- Where a robot's cable harness crosses the elbow, and again near the forearm's tip, it runs beside the nearest machined pad and not over it. This part bridges the distance.
- Each pad has two M6 threads, 28 mm apart. The smaller pad is 44 x 24 mm, with the threads on its long middle line.
- Datum: midway between the threads. The harness, 32 mm thick, runs parallel to their line, 44 mm away.
- It is held by a saddle clamp with two M5 screws, 54 mm apart across the harness. The clamp's feet are 14 mm wide.
- Both places need the same part.
- Number: 300 a year.

A plain rectangle does this: 46 x 93 mm of 6 mm S235, laser-cut, with 5 mm corners. Two 6.6 mm holes take the M6 screws, and two M5 threads, 17 and 71 mm from their line, take the clamp.

The nearer clamp foot ends 10 mm from the line of the M6 screws, which leaves 5 mm to their heads. The sleeve itself starts 28 mm from the screw line, so a key goes straight onto the M6 heads with the harness in place.

Beyond the screws the plate ends after 11 mm, within the smaller pad. Tapping the plate saves loose nuts, which would be hard to hold behind it.

The part in FreeCAD (millimetres):

```python
"""Clamp plate."""

import FreeCAD as App
import Part
from FreeCAD import Vector

CLEARANCE = {3: 3.4, 4: 4.5, 5: 5.5, 6: 6.6, 8: 9, 10: 11, 12: 13.5, 16: 17.5, 20: 22}
PLATE_T = 6  # harness plates

PAD_SCREWS = [(-14, 0), (14, 0)]

CLAMP_EARS = 27
CLAMPS = {"Clamp plate": (0, 44)}


def frame(x0, y0, x1, y1, r):
    plate = Part.makeBox(x1 - x0, y1 - y0, PLATE_T, Vector(x0, y0, 0))
    corners = [e for e in plate.Edges if e.BoundBox.ZLength > PLATE_T / 2]
    return plate.makeFillet(r, corners)


def clamp_holes(name):
    x, y = CLAMPS[name]
    return [(x, y + side * CLAMP_EARS, 5) for side in (1, -1)]


plate = frame(-23, -11, 23, 82, 5)
holes = [(x, y, CLEARANCE[6]) for x, y in PAD_SCREWS]
tapped = clamp_holes("Clamp plate")

drills = [Part.makeCylinder(d / 2, PLATE_T + 2, Vector(x, y, -1)) for x, y, d in holes + tapped]

result = plate.cut(drills)
Part.show(result)
```
